This part closes the back of a small prosthetic hand over its control board, and holds down the edge of the soft palm skin. Measures run from the wrist axis: x to the thumb, y to the back, z to the fingertips.
- Outer form, flush with the skin at y 11.2: there it is 42 mm wide at z 5, 60 at z 19 and 69 near z 65. The back is at most at y 21.6. The cover starts at z 4.7 and ends toward the fingers on an arc through x -45, z 64.9; x 3, z 77; and x 36, z 74.2.
- Below it lies the wrist plate, round the wrist axis: a 42 mm disc up to z 4.6, with a 37 mm spigot up to z 6.6.
- The skin's lip is 1.2 mm thick, ends at y 11.2, and has 2 mm holes at x ±18, z 7.2.
- The metal frame has M2 threads at x 0, z 10 (face at y 13.8), and at x -5.4 and 11.7, z 70.5 (face at y 13). Its foot is thickened to y 13.8 up to z 37.5.
- The board spans x -25 to 19 and z 17 to 61, with parts up to y 17.2 and a radio antenna.
- A 13 mm rubber button sits at x -3, z 44, on a ledge at y 20.8, and its stem must reach the board.
- Knocks and sweat; removed for service.
- 300 a year.

A radio antenna underneath rules out metal. At 300 a year a free-form shell does not earn an injection mould, so it is printed in PA12 powder and tumbled.

The wall is 1.6 mm, which puts the inner face near y 20 in the middle. On the thumb side, near x 27 and z 24 to 35, it thins to about 1 mm to clear the frame's foot; that still prints, and has the metal close behind it. The tallest board parts are the heads of its four screws, at x -18 and 12, z 21 and 44. The back curves down over them and leaves about 2 mm for leads, but only 1.3 mm at x -18, z 21, so the 1.8 mm motor leads must not cross that one. Three 6.6 mm bosses stand on the metal frame, so the screws clamp solid plastic and don't bend the shell. Their countersunk seats lie at y 16.2, at the bottom of 4.8 mm wells.

Two studs grow from the lower edge, 2 mm thick and 1.2 mm long under 3.2 mm heads. The soft lip buttons over them, and the cover's edge traps the rest of it. Printing makes these undercut heads without slides. The button gets a 13.4 mm recess with a 9 mm hole, which leaves a ledge for gluing.

A floor 1.5 mm thick closes the lower end. Without it, a slit over 1 mm wide is left at both corners beside the wrist plate's disc, and lets sweat in to the board. The floor starts at z 4.7, 0.1 mm above the disc, and reaches in to a radius of 18.8 mm, which clears the spigot by 0.3 mm. A print can be out by more than 0.1 mm, so the floor's underside is sanded where it touches the disc.

On the thumb's and the little finger's side the soft skin leaves a slit about 1 mm wide beside the disc as well, from which sweat can pass the leads to the board. The skin's designer is asked for the same floor there. None of the cover's edges is a seal, so the board's designer is asked to lacquer the board too.

CAD program (CadQuery, mm):

```python
"""Back cover."""

import math
import cadquery as cq

MILLED_R = 2.1  # inside corners
SEAM_WIDTH = 0.5
FINGERS = {"index": (20.5, 83.5, 1), "middle": (2.5, 85.5, -2.5), "ring": (-15.3, 83, -6.3), "little": (-31.8, 77, -10.5)}
KNUCKLE_Y = 4.5
DECK = -4.5
CASE_TOP = -50
PLATE_FRONT, PLATE_BACK = 5.5, 8.5
LANE_HALF = 7
PLATE_HALF = 4.5
CASE_HIGH = 6
CASE_SCREW_Z = CASE_TOP - CASE_HIGH / 2
PALM_ROWS = [(4.7, -23.5, 23, -20.8, 21, (2.4, 2.3), 1), (10, -27.3, 26.5, -20.6, 21.2, (2.6, 2.6), 1), (19, -32, 29.6, -19.5, 21.4, (3.3, 3.2), 1),
             (32, -35, 31, -16.5, 21.6, (3.2, 4.4), 1), (46, -37.4, 31, -14.3, 21.6, (3.1, 5), 1), (59, -39.5, 30.8, -13.5, 21.2, (3.3, 5), 1),
             (70, -40.6, 30.6, -13.2, 19, (3.9, 5), 1), (82, -41, 30.5, -13, 14.5, (4.8, 5), 1)]
COVER_WALL = 1.6
SEAM_Y = 11.2
LIP = 1.2
COVER_TOP = [(-45, 64.9), (3, 77), (36, 74.2)]
LOOP_DEPTH = 0.4
COVER_SEAM = 18
STUD_AT, STUD_D, STUD_HEAD = (18, 7.2), 2, 3.2
FOOT_HALF = 14
FOOT_TOP = 14
FOOT_BACK, FOOT_PAD_X, FOOT_PAD_TOP = 13.8, (-23.4, 30), 37.5
COVER_SCREWS, COVER_SEAT = [(0, 10), (-5.4, 70.5), (11.7, 70.5)], 16.2
BUTTON_AT = (-3, 44)
BUTTON_D = 13
BUTTON_SEAT = 20.8
SPIGOT_TOP = 6.6
FLOOR_TOP, FLOOR_R = 6.2, 18.8  # lies over the wrist plate's disc, and clears its spigot
CHASSIS_STEP = KNUCKLE_Y + PLATE_FRONT
CHASSIS_BACK = KNUCKLE_Y + PLATE_BACK
STUDS = [(s * STUD_AT[0], STUD_AT[1]) for s in (-1, 1)]


def lane(finger, x, z):
    """x, z in the hand of a point in a finger's frame."""
    x0, z0, fan = FINGERS[finger]
    c, s = math.cos(math.radians(fan)), math.sin(math.radians(fan))
    return x0 + x * c + z * s, z0 - x * s + z * c


def front(y=0):
    """The plane at y, drawn in x and z; it extrudes toward the palm."""
    return cq.Workplane("XZ", origin=(0, y, 0))


def under(arc, y0, y1, drop=0):
    """The solid from y0 to y1 under an arc through three points, lowered by drop."""
    a, b, c = [(u, v - drop) for u, v in arc]
    return front(y1).moveTo(*a).threePointArc(b, c).lineTo(c[0], 0).lineTo(a[0], 0).close().extrude(y1 - y0)


def slab(points, y0, y1, radius=0):
    """A polygon in x and z, its corners rounded, as a solid from y0 to y1."""
    sketch = cq.Sketch().polygon([*points, points[0]])
    if radius:
        sketch = sketch.vertices().fillet(radius).reset()
    return front(y1).placeSketch(sketch).extrude(y1 - y0)


def section(z, x0, x1, y0, y1, n, mid):
    """The outline at height z: x0 to x1 wide at depth mid, y0 to y1 deep. n: 2 an ellipse, 6 nearly square; (back, palm)."""
    x, half, edges = (x0 + x1) / 2, (x1 - x0) / 2, []
    for high, power in zip((y1 - mid, y0 - mid), n):
        turns = [k * math.pi / 400 for k in range(401)]
        rise = [abs(math.sin(t)) ** (2 / power) if 0 < k < 400 else 0 for k, t in enumerate(turns)]
        fine = [(x + half * math.copysign(abs(math.cos(t)) ** (2 / power), math.cos(t)), mid + high * r, z) for t, r in zip(turns, rise)]
        run = [0]
        for a, b in zip(fine, fine[1:]):
            run.append(run[-1] + math.dist(a, b))
        points = [cq.Vector(*fine[0])]
        for k in range(1, 12):
            s = run[-1] * k / 12
            i = sum(r <= s for r in run) - 1
            a, b = cq.Vector(*fine[i]), cq.Vector(*fine[i + 1])
            points.append(a + (b - a) * ((s - run[i]) / (run[i + 1] - run[i])))
        points.append(cq.Vector(*fine[-1]))
        ways = [cq.Vector(0, math.copysign(run[-1] / 12, way * high), 0) for way in (1, -1)]
        edges.append(cq.Edge.makeSpline(points, tangents=ways, parameters=list(range(13)), scale=False))
    return cq.Wire.assembleEdges(edges)


def even(rows, count=22):
    """Rows at even steps, on curves that pass through the given ones and never overshoot them."""
    flat = [(*r[:5], *r[5], r[6]) for r in rows]
    steps = [math.hypot(b[0] - a[0], max(abs(v - u) for u, v in zip(a[1:5], b[1:5]))) for a, b in zip(flat, flat[1:])]
    rates = [[(v - u) / h for u, v in zip(a, b)] for a, b, h in zip(flat, flat[1:], steps)]
    slopes = [rates[0], *([2 * p * q / (p + q) if p * q > 0 else 0 for p, q in zip(a, b)] for a, b in zip(rates, rates[1:])), rates[-1]]
    out = []
    for i in range(count):
        s, k = i * sum(steps) / (count - 1), 0
        while k < len(steps) - 1 and s > steps[k]:
            s, k = s - steps[k], k + 1
        t, h = s / steps[k], steps[k]
        r = [(1 + 2 * t) * (1 - t) ** 2 * a + t * (1 - t) ** 2 * h * p + t * t * (3 - 2 * t) * b + t * t * (t - 1) * h * q
             for a, b, p, q in zip(flat[k], flat[k + 1], slopes[k], slopes[k + 1])]
        out.append((*r[:5], (r[5], r[6]), r[7]))
    return out


def palm_skin(wall=0):
    """A smooth solid through the palm's rows. With wall: the room inside, which runs 1 past the open ends."""
    rows = PALM_ROWS
    if wall:
        near = [(rows[max(k - 1, 0)], rows[min(k + 1, len(rows) - 1)]) for k in range(len(rows))]
        rows = [(r[0], *(r[i] + wall * math.hypot(1, (b[i] - a[i]) / (b[0] - a[0])) * (1 if i % 2 else -1) for i in range(1, 5)), *r[5:])
                for r, (a, b) in zip(rows, near)]
        rows[0] = (rows[0][0] - 1, *rows[0][1:])
        rows[-1] = (rows[-1][0] + 1, *rows[-1][1:])
    return cq.Workplane(obj=cq.Solid.makeLoft([section(*r) for r in even(rows)]))


def across(half, z, reach=None):
    """Points along the four fingers at their height z, from the index to the little finger; reach is the half width at the two ends."""
    points = [lane(f, s * half, z) for f in FINGERS for s in (1, -1)]
    return [lane("index", reach or half, z), *points[1:-1], lane("little", -(reach or half), z)]


def plate_outline(half=PLATE_HALF):
    """Front view of the metal frame's back plate, which narrows to its foot."""
    heel = CASE_SCREW_Z - 3.5
    wide = half + 2.7
    return [*across(LANE_HALF, DECK, half), lane("little", -half, -42), lane("little", -wide, -48), lane("little", -wide, heel), (-FOOT_HALF, FOOT_TOP + 2),
            (-FOOT_HALF, SPIGOT_TOP), (FOOT_HALF, SPIGOT_TOP), (FOOT_HALF, FOOT_TOP), lane("index", wide, heel - 3.5), lane("index", wide, -48), lane("index", half, -42)]


def foot_pad(more=0):
    """The thicker foot of the frame's back plate, grown sideways and upward by more for clearance."""
    x0, x1 = FOOT_PAD_X
    reach = [(x0 - more, 0), (x1, 0), (x1, FOOT_PAD_TOP + more), (x0 - more, FOOT_PAD_TOP + more)]
    plate = slab(plate_outline(PLATE_HALF + more), CHASSIS_BACK, FOOT_BACK, MILLED_R)
    return plate.intersect(slab(reach, CHASSIS_BACK, FOOT_BACK, MILLED_R))


def back(y):
    """The plane at y, drawn in z and x; its holes run toward the palm."""
    return cq.Workplane("ZX", origin=(0, y, 0))


room = (
    palm_skin(COVER_WALL)
    .intersect(under(COVER_TOP, 0, 30, COVER_WALL))
    .cut(cq.Workplane("XY").circle(40).circle(FLOOR_R).extrude(FLOOR_TOP))  # floor, keeps sweat out
    .cut(front(COVER_SEAT).pushPoints(COVER_SCREWS).circle(3.3).extrude(10, both=True))  # bosses
    .cut(front(SEAM_Y).pushPoints(STUDS).circle(STUD_HEAD / 2).extrude(10, both=True))
)

seam = (
    cq.Workplane("XY", origin=(0, 0, COVER_SEAM))
    .box(80, 30, SEAM_WIDTH, centered=(True, False, False))
    .cut(palm_skin(LOOP_DEPTH))
)

cover = (
    palm_skin()
    .intersect(under(COVER_TOP, SEAM_Y, 30))
    .cut(seam)
    .cut(room)
    .cut(slab(plate_outline(PLATE_HALF + 0.3), CHASSIS_STEP, CHASSIS_BACK))
    .cut(foot_pad(0.3))
)

for x, z in STUDS:
    stud = (
        cq.Workplane("XY", origin=(x, SEAM_Y, z))
        .polyline([(0, 0), (STUD_D / 2, 0), (STUD_D / 2, -LIP), (STUD_HEAD / 2, -LIP), (STUD_D / 2 - 0.2, -LIP - 1.6), (0, -LIP - 1.6)])
        .close()
        .revolve(360, (0, 0, 0), (0, 1, 0))
    )
    cover = cover.union(stud)

screws = [(z, x) for x, z in COVER_SCREWS]
cover = (
    cover
    .copyWorkplane(back(COVER_SEAT)).pushPoints(screws).cskHole(2.4, 4.5, 90, 6)
    .copyWorkplane(back(COVER_SEAT + 8)).pushPoints(screws).hole(4.8, 8)
    .copyWorkplane(back(BUTTON_SEAT + 3)).pushPoints([BUTTON_AT[::-1]]).cboreHole(BUTTON_D - 4, BUTTON_D + 0.4, 3, 6)
)

result = cover
```
